Where a handle post slides out of its frame tube on an outdoor walking aid, one part must guide the post, cover the tube's mouth and carry the height latch. The tube measures 44 × 22 mm before it is painted, with 8 mm corners, the post on the same axis 32 × 17 mm with 4 mm corners and a groove 8.2 mm wide and 0.4 mm deep down its rear face; from the tube's top edge, the latch's M4 pivot lies 7 mm below and 40 mm behind the axis, its spring pushes forward 7 mm above, its 6 mm pin enters the tube's rear face 33.5 mm below, and a 4.2 mm fixing screw 46 mm below. The latch is 22 mm wide, reaches 11 mm above the edge and swings 14° with its lower end free; a load on the grip bends the post backward with 90 N m at the mouth, while its foot is held 69 mm below, and 4,000 parts are needed a year.

Guide, cover and latch bracket join in one moulding of glass-filled nylon, which is stiff and needs no paint. The core draws out downward, so both bores narrow upward. Round the tube the play falls from 0.75 to 0.25 mm a side, and round the post from 0.35 to 0.16 mm.

The post therefore bears at the very top, 15 to 20 mm above the tube. There the force is about 90 N m/0.086 m = 1.05 kN. The groove leaves little but the post's rounded rear corners to press on the rim, so its wear is to be tested. The hood's 3 mm roof backs this rim.

The hood's cheeks, about 3 mm thick, hold the latch's screw at both ends. The hood is open below and behind, so the latch can swing. Walls round the tube are about 3.3 mm, and the space behind the post is cored to keep them even. A tab runs down the rear face only, for pin and fixing screw. The cross holes are drilled after moulding, which saves slides.

The bore round the tube leaves room for paint, which is commonly 0.06 to 0.1 mm thick. In a bore 0.2 mm a side tighter, paint more than fills the 0.05 mm that is left at the top, and the collar binds up to 0.05 mm/tan 0.55° = 5 mm short of its seat, where the pin's holes no longer meet. With 0.25 mm there, at least 0.25 − 0.1 = 0.15 mm a side stays free over the paint.

The part in CadQuery (millimetres):

```python
"""Collar. Z runs up the post and X forward; the tube's top edge lies at Z = 320."""

import math
import cadquery as cq

DRAFT = 1  # the tab's sides
LEAST_DRAFT = 0.6  # the outside and the hood's room; the bores have 0.55
TUBE = (44, 22, 8)  # depth, width, corner
UPRIGHT_TOP = 320
POST = (32, 17, 4)
PIN_AT = 286.5
COLLAR_SCREW = 274
COLLAR, COLLAR_SPAN, COLLAR_TAB = (52, 29.6, 11), (290, 340), 268
HOOD_END, HOOD_SPAN, HOOD_IN = -53, (302, 338), 22.4
LATCH_PIVOT = (-40, 313)


def oblong(width, height, radius=0, at=(0, 0)):
    sketch = cq.Sketch().push([at]).rect(width, height).reset()
    return sketch.vertices().fillet(radius) if radius else sketch


def between(x, y, radius=0):
    return oblong(abs(x[1] - x[0]), abs(y[1] - y[0]), radius, (sum(x) / 2, sum(y) / 2))


def grown(section, by):
    return (section[0] + 2 * by, section[1] + 2 * by, section[2] + by)


def slab(sketch, start, end, draft):
    """Extrudes a sketch from one height to another, narrowing by the draft."""
    return cq.Workplane("XY", origin=(0, 0, start)).placeSketch(sketch).extrude(end - start, taper=draft)


def hole(at, along, d, depth):
    """A drilled hole with its point, to be cut."""
    r = d / 2
    drill = (
        cq.Workplane("XZ")
        .polyline([(0, -2), (r, -2), (r, depth - 0.6 * r), (0, depth)])
        .close()
        .revolve(360, (0, 0), (0, 1))
    )
    return cq.Workplane(obj=drill.val().moved(cq.Plane(origin=at, normal=along).location))


COLLAR_HOLES = [
    hole((LATCH_PIVOT[0], COLLAR[1] / 2, LATCH_PIVOT[1]), (0, -1, 0), 4.2, 34),
    hole((-COLLAR[0] / 2, 0, PIN_AT), (1, 0, 0), 6.2, 8),
    hole((-COLLAR[0] / 2, 0, COLLAR_SCREW), (1, 0, 0), 4.5, 7),
]
HOOD_ROOF = HOOD_SPAN[1] - 3
HOOD_LEAN = (HOOD_ROOF - COLLAR_SPAN[0]) * math.tan(math.radians(LEAST_DRAFT))
drilled = True

low, high = COLLAR_SPAN
hood = (
    slab(between((HOOD_END, -10), (-COLLAR[1] / 2, COLLAR[1] / 2), 2.6), low, HOOD_SPAN[1], LEAST_DRAFT)
    .faces(">Z").edges().fillet(2)
)

# the hood is open below and behind
room = (
    slab(between((HOOD_END - 5, -14), (-HOOD_IN / 2 - 0.5, HOOD_IN / 2 + 0.5)), low, HOOD_ROOF, LEAST_DRAFT)
    .union(slab(between((HOOD_END - 5, -16), (-20, 20)), low, HOOD_SPAN[0], LEAST_DRAFT))
    .cut(slab(oblong(*grown(COLLAR, HOOD_LEAN + 0.02)), HOOD_ROOF, low, LEAST_DRAFT))
)

neck = slab(oblong(*grown(POST, 3.8)), UPRIGHT_TOP, high, LEAST_DRAFT).faces(">Z").edges().fillet(2)

# tab for the pin and the screw
tab = slab(oblong(*COLLAR), low, COLLAR_TAB, LEAST_DRAFT).intersect(
    slab(between((-30, -18), (-15, 15)), low, COLLAR_TAB, DRAFT)
)

# cored behind the post
core = slab(oblong(*TUBE), UPRIGHT_TOP, HOOD_ROOF, 0.55).intersect(
    slab(between((-30, -13), (-20, 20)), UPRIGHT_TOP, HOOD_ROOF, 0.55)
)

collar = (
    hood.cut(room)
    .union(slab(oblong(*COLLAR), low, UPRIGHT_TOP + 2.5, LEAST_DRAFT))
    .union(neck)
    .union(tab)
    .cut(slab(oblong(*grown(TUBE, 0.75)), COLLAR_TAB, UPRIGHT_TOP, 0.55))  # leaves room for the tube's paint
    .cut(slab(oblong(*grown(POST, 0.35)), UPRIGHT_TOP, high, 0.55))
    .cut(core)
)
if drilled:
    for drill in COLLAR_HOLES:
        collar = collar.cut(drill)

result = collar
```
